Four of these clamp a motor's steel stator between two aluminium housings, 20,000 a year in all.

Each goes in from the rear through 4.5 mm holes. Its head sits at the bottom of a pocket 24 mm deep and 9.5 mm wide at its floor, reached only by a straight tool. At the other end waits a standard M4 nut, 3.2 mm thick, held from turning in its own pocket. From the head's seat to the nut's outer face is 120 mm. The space beyond the nut belongs to the motor's mounting screws, so nothing may stand out there.

Each must keep a pull of 3 kN while the motor warms by about 80 K and cools again, for years. Coolant mist reaches head and nut; the whole motor is painted after assembly.

Standard M4 screws are not listed at 120 mm, and 20,000 a year justify a special. It is cold-headed from 23MnB4, its thread is rolled, and it is tempered to class 8.8.

The head is the usual M4 cap, 7 mm across and 4 high, with a 3 mm hexagon socket. A long key reaches it at the bottom of the pocket. The corner between head and shank has a radius of 0.2 mm, because a crack could start at a sharp one under the pull. The radius ends at 3.95 mm across, so it still clears the 4.5 mm hole.

The shank stays at 3.55 mm, the diameter from which the thread is rolled, so it needs no turning. At 3 kN it bears 303 MPa and the thread 342 MPa, against a yield of 640. The long shank stretches by about 0.17 mm. That stretch keeps most of the pull when the joints settle, but three hundredths still take about 0.5 kN. So each screw is tightened to 3.6 kN, which leaves 3.1. The thread then bears 410 MPa, or about 530 with the twist of tightening. Warming adds at most 0.5 kN, as the aluminium grows more than the screw, and brings the thread's pull to about 470 MPa. Both stay below the yield.

The thread is 14 mm long and ends level with the nut's outer face.

The part in CadQuery (millimetres):

```python
"""Tie screw. An ISO 4762 M4 head on a shank that is longer than that standard lists."""

import math

import cadquery as cq

TIE_L = 120
TIE_THREAD_L, TIE_SHANK_D = 14, 3.55  # the shank stays at the diameter that the thread is rolled from

CAP_HEAD = {2.5: (4.5, 2), 3: (5.5, 2.5), 4: (7, 3), 5: (8.5, 4)}  # ISO 4762: head, key

TIE_HEAD = [(TIE_SHANK_D / 2, 0), (CAP_HEAD[4][0] / 2, 0), (CAP_HEAD[4][0] / 2, 3.6), (CAP_HEAD[4][0] / 2 - 0.4, 4)]
TIE_SOCKET_DEPTH = 2.2
TIE_HEAD_R = 0.2  # between head and shank, where a sharp corner could start a crack

screw = (
    cq.Workplane("XZ")
    .moveTo(0, -TIE_L)
    .lineTo(2, -TIE_L)
    .lineTo(2, TIE_THREAD_L - TIE_L)
    .lineTo(TIE_SHANK_D / 2, TIE_THREAD_L - TIE_L)
    .lineTo(TIE_SHANK_D / 2, -TIE_HEAD_R)
    .tangentArcPoint((TIE_HEAD_R, TIE_HEAD_R))
    .lineTo(*TIE_HEAD[1])
    .lineTo(*TIE_HEAD[2])
    .lineTo(*TIE_HEAD[3])
    .lineTo(0, TIE_HEAD[-1][1])
    .close()
    .revolve(360, (0, 0), (0, 1))
)

socket = (
    cq.Workplane("XY", origin=(0, 0, TIE_HEAD[-1][1]))
    .polygon(6, CAP_HEAD[4][1] / math.cos(math.pi / 6))
    .extrude(-TIE_SOCKET_DEPTH)
)

result = screw.cut(socket)
```
